On a tracked chassis, a post stands on each side beam and holds the end of a cross tube that takes the track's pull; this piece must stiffen that corner. Measured from the point where the post's front face meets the beam's top, in the plane of the beam's inner wall, the beam is 140 mm deep and starts 77 mm ahead. The post (40 mm long, 60 mm wide, 4 mm wall) rises 100 mm with its inner side flush, and the 40 × 60 mm tube, with 6 mm corners, butts against it from 40 to 100 mm up. The tube brings 18 kN rearward at 80 mm height, 53 mm inboard of the wall. A 160 mm roller wheel turns 18 mm from the wall, centred 32 mm ahead and 135 mm down, on a 73 mm hub that comes out of the wall. We need 400 a year, for use in mud.

Left alone, the post would bend at its foot with 18 kN × 80 mm / 8,900 mm³ = 162 MPa, right in its weld. A flat plate against the beam's inner wall takes most of that, and laser-cut S355 welds to beam, post and tube without preparation.

The plate is 12 mm thick, which leaves 6 mm to the turning wheel. At the beam's top it is about 110 mm long, so even by itself it would see only 60 MPa. Below, it spreads to 170 mm along the beam and overlaps the wall by 85 mm, for long welds; its lower edge stays 13 mm above the roller's hub.

A notch fits under and in front of the cross tube, so that the tube's pull enters through two edges. Its inner corner has a 5 mm radius to follow the tube's. In front of the tube, a strip 22 mm wide at the top runs up to the full 100 mm.

The part in FreeCAD (millimetres):

```python
"""Post gusset. x runs rearward and y up; the post's front face meets the beam's top at (172, 265)."""

import math
import FreeCAD as App
import Part
from FreeCAD import Vector

BEAM = (60, 140, 5, 8)
CROSS = (40, 60, 4, 6)
BEAM_Z = 125
DECK = BEAM_Z + BEAM[1]
PLATE = 12
FRONT_X = 192
POST_H = 100
FRONT_Z = DECK + POST_H - CROSS[1] / 2


def outline(points):
    """A face through (u, v[, r]): r > 0 rounds that corner."""
    at, edges, ends = [Vector(p[0], p[1], 0) for p in points], [], []
    for k, p in enumerate(points):
        r = p[2] if len(p) > 2 else 0
        back, on = (at[k - 1] - at[k]).normalize(), (at[(k + 1) % len(at)] - at[k]).normalize()
        half = back.getAngle(on) / 2
        cut = r / math.tan(half)
        middle = at[k] + (back + on).normalize() * (r / math.sin(half) - r)
        ends.append((at[k] + back * cut, middle, at[k] + on * cut, r))
    for k, (first, middle, last, r) in enumerate(ends):
        before = ends[k - 1][2]
        edges.append(Part.LineSegment(before, first).toShape())
        if r > 0:
            edges.append(Part.Arc(first, middle, last).toShape())
    return Part.Face(Part.Wire(edges))


def plate(points, thickness):
    return outline(points).extrude(Vector(0, 0, thickness))


front, rear, under, top = FRONT_X - CROSS[0] / 2, FRONT_X + CROSS[0] / 2, FRONT_Z - CROSS[1] / 2, DECK + POST_H

result = plate([(100, 180, 8), (270, 180, 8), (270, DECK - 10, 8), (rear, DECK - 3, 8), (rear, under), (front, under, 5), (front, top), (front - 22, top, 8), (100, DECK - 3, 8)], PLATE)
Part.show(result)
```
